The last gear of a toy's wheel drive doubles as half of a slipping clutch, so that a child who forces the wheels can't strip the train. It sits loose on a 2.5 mm steel axle and turns with it at 92 rpm. A spring, 3.8 mm across, presses it with about 12 N against a nylon dog with six teeth. These are 0.4 mm high, 0.8 mm wide at the tip, lie between radii 2.4 and 4.1 mm, and have flanks at 40 degrees to the face. The driver, 10.5 mm away, has 10 teeth of module 0.5, shifted by 0.3, from 0.3 to 3.5 mm behind the clutch's face; a larger wheel follows right behind them. The gear has to reduce 3.2 to 1, carry 35 mN m, and slip at 45 to 63. 200,000 a year, greased, in a closed box.

A ratio of 3.2 on 10 teeth asks for 32, and module 0.5 then gives exactly the 10.5 mm between centres. The driver's teeth are shifted by 0.3, so these are shifted by -0.3.

I mould the gear in acetal, which slides well on a nylon dog. It is 2 mm wide. When the clutch slips, the gear climbs 0.4 mm back along the axle, and it still clears the wheel behind by 3.5 - 2.4 = 1.1 mm while staying in mesh.

Six notches in the face match the dog's teeth, each 0.03 mm larger, so that the flanks seat fully. With 12 N at a mean radius of 3.25 mm, the 40 degree flanks and a little friction give about 41 mN m; sliding against the spring adds the rest. The bore is 2.56 mm, free enough to turn and slide on the axle.

The model, in CadQuery:

```python
"""Output gear. 32 teeth; loose on the axle, and pressed against the clutch dog by the spring. The spring bears on the face at z = 0; the clutch's face is at z = 2."""

import math
import cadquery as cq

MODULE = 0.5
LARGE_Z = 32
SHIFT = 0.3
PRESSURE_ANGLE = 20
THINNED = 0.05
GEAR_W = 2
RUN = 0.06
DOGS = 6
DOG_H = 0.4
DOG_R = 4.4
DOG_TIP = 0.8
DOG_FLANK = 40
AXLE_D = 2.5


def lean(degrees):
    return math.tan(math.radians(degrees))


def base_radius(count):
    return MODULE * count / 2 * math.cos(math.radians(PRESSURE_ANGLE))


def half_tooth(count, shift, r):
    """Half the angle that an involute tooth takes at radius r, in radians."""
    angle, involute = math.radians(PRESSURE_ANGLE), lambda a: math.tan(a) - a
    return (math.pi / 2 + 2 * shift * math.tan(angle) - THINNED / MODULE) / count + involute(angle) - involute(math.acos(min(base_radius(count) / r, 1)))


def teeth(count, shift, tip, root):
    """An involute wheel with a tooth on the x axis."""
    low = max(base_radius(count), root)
    middle = (low + tip) / 2

    def at(r, s, k):
        angle = 2 * math.pi * k / count + s * half_tooth(count, shift, r)
        return r * math.cos(angle), r * math.sin(angle)

    wheel = cq.Workplane("XY").moveTo(*at(root, -1, 0))
    for k in range(count):
        if k:
            wheel = wheel.lineTo(*at(root, -1, k))
        if root < low:
            wheel = wheel.lineTo(*at(low, -1, k))
        wheel = (
            wheel.threePointArc(at(middle, -1, k), at(tip, -1, k))
            .lineTo(*at(tip, 1, k))
            .threePointArc(at(middle, 1, k), at(low, 1, k))
        )
        if root < low:
            wheel = wheel.lineTo(*at(root, 1, k))
    return wheel.close()


def dog_tooth(z, way, grow=0.0):
    """A tooth of the slipping clutch: at its top the spring gives 12.2 N, so that with the gear's own sliding it lets go at 45 mN m greased and 63 dry; the tyres slip at 13."""
    h, tip = DOG_H + grow, DOG_TIP / 2 + grow / 2
    root = tip + (h + 0.1) / lean(DOG_FLANK)
    return (
        cq.Workplane("YZ")
        .workplane(offset=2.4 - grow)
        .polyline([(-root, z - way * 0.1), (root, z - way * 0.1), (tip, z + way * h), (-tip, z + way * h)])
        .close()
        .extrude(DOG_R - 0.3 - 2.4 + 2 * grow)
    )


part = teeth(LARGE_Z, -SHIFT, 8.35, 7.25).extrude(GEAR_W)
notch = dog_tooth(GEAR_W, -1, 0.03)
for k in range(DOGS):
    part = part.cut(notch.rotate((0, 0, 0), (0, 0, 1), 360 / DOGS * k))

result = part.cut(cq.Workplane("XY").circle((AXLE_D + RUN) / 2).extrude(GEAR_W))
```
